Wiring inside a circuit breaker's housing has to be tied down at sixteen places, so that it keeps away from moving levers and a chain; at 1,500 breakers a year that makes 24,000 holders. Each sits on a painted steel plate 4 or 5 mm thick, one of them on the 4 mm edge of such a plate, and carries a bundle of 5 to 22 mm diameter that runs along it under an ordinary cable tie. The switchroom is dusty, so the plates should not be pierced for the ties, and their far sides often can't be reached.

A small bridge lets a tie be threaded from the near side alone and needs no hole in the housing. The bundle lies lengthwise on the bar, and the tie goes round both.

The bridge is a strip of DC01, 8 mm wide and 1.5 mm thick, bent four times. DC01 folds easily and can be welded. Inside, the opening is 26 mm long and 14.5 mm high, so a tie's end can be pushed through by hand after painting.

Two feet, each with 9 mm lying flat beyond its bend, give the welds their place. On the 4 mm plate edge the 8 mm strip stands out by 2 mm on either side, which leaves a corner for the weld there too.

With 24,000 a year, a progressive die pays: it blanks and bends the strip in one pass. The loops are welded on before the housing is coated, and so are painted with it.

The model, in OpenSCAD:

```openscad
// Tie loop.

$fn = 96;

LOOP_T = 1.5;
LOOP_W = 8;
LOOP_SPAN = 26;
LOOP_H = 16;
LOOP_FOOT = 12;

eps = 1;
margin = 10;
length = LOOP_SPAN + 2 * LOOP_FOOT;

// Everything below the strip's upper face, with inside radius LOOP_T at the bends.
module below_strip() {
    offset(r = -LOOP_T) offset(delta = LOOP_T)
        offset(r = 2 * LOOP_T) offset(delta = -2 * LOOP_T)
            union() {
                translate([-length / 2 - margin, -margin])
                    square([length + 2 * margin, margin + LOOP_T]);
                translate([-LOOP_SPAN / 2 - LOOP_T, -margin])
                    square([LOOP_SPAN + 2 * LOOP_T, margin + LOOP_H]);
            }
}

module folded() {
    intersection() {
        difference() {
            below_strip();
            offset(r = -LOOP_T) below_strip();
        }
        translate([-length / 2, -eps])
            square([length, LOOP_H + 2 * eps]);
    }
}

// A bridge of strip, welded on by its feet.
module tie_loop() {
    rotate([90, 0, 0])
        linear_extrude(height = LOOP_W, center = true)
            folded();
}

tie_loop();
```
